The height of a welding torch is set by hand with an M10 x 1.5 steel screw. The screw hangs the slide, with 40 N in all, from a fixed aluminium block, always pushing down. An aluminium thread would wear, so the block needs a separate nut.

Take the block's top face as datum. The block is 52 mm high, and two 8 mm guide rods pass through it 20 mm to either side of the screw. The nut's top lies 6 mm down, in a well 23 mm across. At the bottom of its travel the screw's 15 mm collar lands there. At the top of travel the screw's lower end is 24 mm below the datum and must still be well engaged. Dust gets in, and nobody oils it. 300 a year.

The load always pushes down, so I put a flange on top: 20 mm across and 3 thick, resting on a step in the block. The press fit then only has to stop the nut from turning. The flange also gives the screw's 15 mm collar a full face to land on.

Below it the seat is 16.05 mm, pressed into a 16 mm bore. That leaves 3 mm of brass round the thread and 8 mm of aluminium to the guide rods' bores.

The nut is 25 mm long. With the slide at the top, the screw still reaches 18 mm into it, about 12 turns less the screw's end chamfer. That is far more than 40 N needs for strength; the length is there against wear and wobble.

Brass runs on steel with little lubrication. Thread and seat are turned in one chucking, so the screw stays parallel to the rods.

CAD program (build123d, mm):

```python
"""Lead nut, flange up; z = 0 is its top face, 6 mm below the block's top face."""

from build123d import *

LEAD_IN = 0.5
PRESS = 0.05
LEAD_D = 10
LEAD_NUT = (16, 25, 20, 3)


def stepped(*steps):
    """(radius, z) along a turned face, from (diameter, from, to, chamfer at from, chamfer at to); a bore's chamfers are negative."""
    points = []
    for d, z0, z1, *ends in steps:
        c0, c1 = ends or (0, 0)
        points += [(d / 2 - c0, z0), (d / 2, z0 + abs(c0))] if c0 else [(d / 2, z0)]
        points += [(d / 2, z1 - abs(c1)), (d / 2 - c1, z1)] if c1 else [(d / 2, z1)]
    return [p for p, q in zip(points, [None] + points) if p != q]


def turned(outside, inside=None):
    """The half section of a turned piece."""
    with BuildSketch(Plane.XZ) as half:
        Polygon(*outside, *(inside or [(0, outside[0][1]), (0, outside[-1][1])])[::-1], align=None)
    return half.sketch


seat, length, flange, flange_h = LEAD_NUT
with BuildPart() as nut:
    revolve(turned(stepped((seat + PRESS, -length, -flange_h, LEAD_IN, 0), (flange, -flange_h, 0, 0, 0.3)), stepped((LEAD_D, -length, 0))), Axis.Z)

result = nut.part
```
